Between two belt stages of a robot's tool drive runs a short vertical shaft. Datum: z = 0 is the lower face of its lower bearing; sizes in mm.

- Two 6201 bearings (12 x 32 x 10) with a 5 mm spacer fill z 0 to 25; a 12 x 1 circlip holds them from above. The inner rings measure 18.4 outside.
- Lower pulley: bore 9, 29.5 long, with its lower end at z -31. Its belt pulls 360 N sideways at z -13.
- Upper pulley: bore 10, hub 7.5 long, from z 27.5; 84 N at z 33.5.
- Each pulley has two M4 set screws, one of them on a flat: at z -27.25 in the lower pulley, at z 31.25 in the upper.
- Torque 2.4 N m at peak, both ways; up to 1,450 rpm.
- The bearings go on from above.
- 1,200 a year.

Everything is stacked from one shoulder: a collar 17 mm wide and 1.5 thick, small enough to touch only the lower bearing's inner ring. Above it the shaft steps down from the 12 mm journal to an 11.9 neck and a 10 mm end, so the bearings slide on freely until they reach the journal. The neck's end also stops the upper pulley.

The load reverses and turns on the inner rings, so the journal is a light press fit, ground to k5. A groove at the collar lets the wheel run out; another takes the circlip.

The hardest worked section is the 9 mm end beside the collar: 360 N x 11.5 mm bends it to 58 MPa, and 2.4 N m adds 17 MPa of shear. Plain C45 carries that with ease, so there is no hardening.

It is turned in one piece, 66 mm long. A flat 0.5 mm deep is milled on each end for a set screw.

The part in CadQuery (millimetres):

```python
"""Idler shaft. z = 0 is the collar's face under the bearings."""

import cadquery as cq

LEAD_IN = 0.5
FLAT = 0.5  # depth of the flats that set screws bear on
CARRIER_H = 25
JOURNAL_D, IDLER_COLLAR_D, IDLER_COLLAR_T = 12.005, 17, 1.5  # the journal is ground to k5
IDLER_BELOW, IDLER_ABOVE, IDLER_WEB, IDLER_NECK_D = 31, 35, 7.5, 11.9  # the large pulley's top, at z 38.5, lies 3.5 below a motor's plate, so that its belt can pass on its side
IDLER_INPUT_BORE = 10
IDLER_OUTPUT_BORE = 9


def level(z):
    return cq.Workplane("XY", origin=(0, 0, z))


SHAFT_GROOVE = (11.5, 1.1)
IDLER_FLATS = [(IDLER_OUTPUT_BORE, -IDLER_BELOW, 10), (IDLER_INPUT_BORE, IDLER_ABOVE - IDLER_WEB + 1, IDLER_WEB - 1)]  # on the seat of this diameter: lower end, length

shaft = (
    level(0).circle(IDLER_OUTPUT_BORE / 2).extrude(-IDLER_BELOW)
    .union(level(0).circle(IDLER_INPUT_BORE / 2).extrude(IDLER_ABOVE))
    .faces("<Z or >Z").edges().chamfer(LEAD_IN)
    .union(level(0).circle(IDLER_COLLAR_D / 2).extrude(-IDLER_COLLAR_T))
    .union(level(0).circle(JOURNAL_D / 2).extrude(CARRIER_H))
    .union(level(0).circle(IDLER_NECK_D / 2).extrude(IDLER_ABOVE - IDLER_WEB))  # leads the bearings on, and stops the large pulley
)
for z in (0, CARRIER_H):  # the wheel's run-out, and the circlip's groove
    shaft = shaft.cut(level(z).circle(JOURNAL_D / 2).circle(SHAFT_GROOVE[0] / 2).extrude(SHAFT_GROOVE[1]))
for d, z, length in IDLER_FLATS:
    shaft = shaft.cut(level(z).box(2, d, length, centered=(False, True, False)).translate((d / 2 - FLAT, 0, 0)))

result = shaft
```
